- A drag chain brings cables to a moving saddle. Its lower run needs something to lie on beside the stage's beam.
- Datum: the beam's underside; x rearward and y sideways from the middle of the carriage below.
- The beam's rear edge is at x 66, with M4 threads at x 59, y -34, 56 and 146.
- The chain is 28 mm wide and centred on x 140. Its fixed end bracket sits at y -26, level with the beam's underside, on M3 screws 34 mm apart in x.
- From there the chain runs toward +y; its loop reaches y 143 at full travel.
- It must not slip off at the rear.
- A motor block passes 10 mm below the beam.
- The carriage bears on the beam's underside as far back as x 50.
- Load: chain and cables, a few newtons, moving with the beam.
- 40 a year.

A few newtons on a wide, flat support is a job for sheet: 3 mm 5052, laser-cut, bent once, tapped and powder coated.

The tray's top lies against the beam's underside, so the chain runs level with it. From x 52 the sheet laps 14 mm under the beam, enough for the three M4 screws, and reaches back to x 170.5. In y it runs from -44 to 160, which covers the end bracket and the loop at full travel.

The rear edge turns up by 16 mm. This lip keeps the chain on the tray and stiffens the free edge, which stands more than 100 mm off the beam.

Being 3 mm thick, the sheet leaves 7 mm over the motor block. Two M3 threads in the sheet hold the chain's end bracket without loose nuts.

CAD program (FreeCAD, mm):

```python
"""Chain tray."""

import math

import FreeCAD as App
import Part
from FreeCAD import Vector

SWEEP_Y = 101
CHAIN_HOLE = 17
SWEEP_CHAIN_Y = -26
CHAIN_X = 140
CHAIN_BOLTS_U = (-135, -45, 45)
CHAIN_BOLT_V = -59
CLEAR = {3: 3.4, 4: 4.5, 5: 5.5, 6: 6.6}
SIDES = (-1, 1)


def on(points, z):
    return [Vector(x, y, z) for x, y in points]


def drill(shape, places, d, depth):
    return shape.cut([Part.makeCylinder(d / 2, depth, p, Vector(0, 0, -1)) for p in places])


def fold(line, thick, radius, extent):
    """Sheet bent up along line, its middle in the XZ plane, with that inside radius; extent runs along -y."""
    (x0, z0), (x1, _), (_, z1) = line
    half = thick / 2
    outer = radius + thick
    cx = x1 - half - radius
    cz = z0 + half + radius
    diagonal = math.sqrt(0.5)

    def at(x, z):
        return Vector(x, -extent[0], z)

    def bend(r):
        return at(cx + r * diagonal, cz - r * diagonal)

    section = Part.Wire([
        Part.LineSegment(at(x0, z0 - half), at(cx, z0 - half)).toShape(),
        Part.Arc(at(cx, z0 - half), bend(outer), at(x1 + half, cz)).toShape(),
        Part.LineSegment(at(x1 + half, cz), at(x1 + half, z1)).toShape(),
        Part.LineSegment(at(x1 + half, z1), at(x1 - half, z1)).toShape(),
        Part.LineSegment(at(x1 - half, z1), at(x1 - half, cz)).toShape(),
        Part.Arc(at(x1 - half, cz), bend(radius), at(cx, z0 + half)).toShape(),
        Part.LineSegment(at(cx, z0 + half), at(x0, z0 + half)).toShape(),
        Part.LineSegment(at(x0, z0 + half), at(x0, z0 - half)).toShape(),
    ])
    return Part.Face(section).extrude(Vector(0, extent[0] - extent[1], 0))


CHAIN_T = 3
CHAIN_TRAY = ([(52, -CHAIN_T / 2), (CHAIN_X + 29, -CHAIN_T / 2), (CHAIN_X + 29, 16)], CHAIN_T, CHAIN_T)
CHAIN_TRAY_BOLTS = [(-CHAIN_BOLT_V, SWEEP_Y + u) for u in CHAIN_BOLTS_U]

tray = fold(*CHAIN_TRAY, (-160, 44))
tray = drill(tray, on(CHAIN_TRAY_BOLTS, 0), CLEAR[4], CHAIN_T)
tray = drill(tray, on([(CHAIN_X + s * CHAIN_HOLE, SWEEP_CHAIN_Y) for s in SIDES], 0), 3, CHAIN_T)

result = tray
Part.show(result)
```
